A clockwork toy should dance at an even pace and without clatter. This part brakes the fast end of its gear train.

- Datum: the governor pinion's axis.
- Seat: a nylon hub 2.8 mm across with two flats 2.2 mm apart, 1.4 mm long, ending at the pinion's teeth. The part must stay on without glue.
- Drum: fixed, smooth acetal, 8.4 mm across. Its floor is 1.45 mm behind the teeth.
- Ahead, a gear's face passes 0.5 mm in front of the end of the teeth.
- Speed to hold: about 3,100 rpm, clockwise as seen from the pinion's teeth.
- Torque to absorb: 0.07 N·mm at most, falling as the spring runs down.
- It must let go as the speed drops, so that the toy starts by itself.
- Room temperature; 300,000 a year.

A brake that works by speed needs weights that fly out and a spring that draws them back. Soft TPE of 40 Shore A does both in one moulding, and rubs quietly.

Two curved wings, each spanning 150°, hang on necks 0.64 mm wide. At rest they clear the drum by 0.15 mm, so nothing holds the train as it starts. Each wing is 1.25 mm thick and 1.6 mm deep, and weighs about 18 mg. At 3,100 rpm it pulls outward with 18e-6 × 0.00256 × 325² = 0.0049 N. That grows with the square of the speed, so the pace changes less than the torque. The exact speed depends on the rubber's friction and has to be tested.

At 3,100 rpm the brake is too weak. The wings trail their necks, so the drum's drag draws them inward. About the neck, 2.4 mm from the axis, a wing's pull has an arm of 2.3 mm; where it rubs, a quarter turn on, its pressure has one of 2.4 mm and the drag one of 4.2 mm. With a friction coefficient of 0.5 each wing presses with 0.0049 × 2.3 / (2.4 + 0.5 × 4.2) = 0.0025 N at 3,100 rpm. The two absorb about 2 × 0.5 × 0.0025 × 4.2 = 0.0105 N·mm, a seventh of the 0.07 N·mm, so at full wind the toy would dance over two and a half times as fast as it should. Heavier wings are no cure: they would have to weigh 120 mg each, nearly as much as solid steel. Nor are wings that lead their necks: they would jam at a friction coefficient of 2.4 / 4.2 = 0.57, which soft rubber can reach.

The need is therefore missed until the gear train turns the rotor twice as fast for the same dance, at 6,200 rpm. As the brief sets 3,100 rpm, that choice is put to the lead engineer. The gears' designer would be asked for three steps of 39 to 8 teeth instead of 31 to 8. At module 0.25 instead of 0.3 they suit pins 5.875 mm apart, so that a small profile shift keeps the present 5.85 mm, but the pinions have only 0.2 mm of nylon left between teeth and bore.

That halves the torque to absorb to 0.035 N·mm, and the wings, which then pull four times as hard, press with 0.0196 × 2.3 / 4.5 = 0.010 N each and give 2 × 0.5 × 0.010 × 4.2 = 0.042 N·mm. Bending the necks takes about a twelfth of the pull, which leaves 0.039 N·mm, a tenth more than needed. For this the wings reach 0.3 mm past the hub, beside the pinion's teeth. Wings only as deep as the hub would give 0.034 N·mm before the necks take their share, and the dance would be some 5% too fast at full wind.

The rotor's middle is 1.3 mm thick, which leaves 0.15 mm to the drum's floor. The wings, 1.6 mm deep from the same back face, leave 0.2 mm to the gear ahead. Its opening is 0.2 mm smaller than the flatted hub and grips it.

The middle is sunk by 0.5 mm. The gate lies there, clear of the drum's floor, and both wings fill alike.

CAD program (CadQuery, mm):

```python
"""Governor rotor.

The pinion's axis is z, which points from the rotor to the pinion's teeth. The teeth end at z = -7.2, and the drum's floor lies at z = -8.65.
"""

import math
import cadquery as cq

CRUSH = 0.2
WELL_DRAFT = 10.0
FACE_WELL = 0.5
DRUM_R = 4.2
ROTOR_LAYER = (-8.5, -7.2)
WING_FRONT = -6.9  # the wings reach forward beside the teeth, to 0.2 behind the gear ahead
GOVERNOR_HUB, GOVERNOR_FLATS, WING_SPAN, WING_T = 2.8, 2.2, 150, 1.25


def polar(r, angle):
    return r * math.cos(math.radians(angle)), r * math.sin(math.radians(angle))


def bar(plane, a, b, r, height):
    """Two round ends and the tangents between them."""
    way = math.degrees(math.atan2(b[1] - a[1], b[0] - a[0]))
    return (
        plane.center((a[0] + b[0]) / 2, (a[1] + b[1]) / 2)
        .slot2D(math.dist(a, b) + 2 * r, 2 * r, way)
        .extrude(height)
    )


def flatted(plane, d, across, height):
    y = math.sqrt(d * d - across * across) / 2
    x = across / 2
    return (
        plane.moveTo(x, y)
        .threePointArc((0, d / 2), (-x, y))
        .lineTo(-x, -y)
        .threePointArc((0, -d / 2), (x, -y))
        .close()
        .extrude(height)
    )


def rotor_well(plane):
    """It takes in the whole hub, so that both wings hang alike."""
    return plane.circle((GOVERNOR_HUB + 1.5) / 2).extrude(FACE_WELL, taper=WELL_DRAFT)


def make_governor_rotor():
    """Two wings of 40 Shore A on thin necks, which they trail: they spread with speed and rub the drum."""
    (back, front), rim = ROTOR_LAYER, DRUM_R - 0.15
    plane = cq.Workplane("XY", origin=(0, 0, back))
    outer = [polar(rim, WING_SPAN * t) for t in (0, 0.5, 1)]
    inner = [polar(rim - WING_T, WING_SPAN * t) for t in (1, 0.5, 0)]
    wing = (
        plane.moveTo(*outer[0])
        .threePointArc(outer[1], outer[2])
        .lineTo(*inner[0])
        .threePointArc(inner[1], inner[2])
        .close()
        .extrude(WING_FRONT - back)
    )
    neck = bar(plane, polar(1.5, -8), polar(rim - 0.6, 4), 0.32, front - back)

    rotor = plane.circle((GOVERNOR_HUB + 1.1) / 2).extrude(front - back)
    for angle in (0, 180):
        rotor = rotor.union(wing.rotate((0, 0, 0), (0, 0, 1), angle))
        rotor = rotor.union(neck.rotate((0, 0, 0), (0, 0, 1), angle))
    return rotor.cut(rotor_well(plane)).cut(
        flatted(plane, GOVERNOR_HUB - CRUSH, GOVERNOR_FLATS - CRUSH, front - back)
    )


result = make_governor_rotor()
```
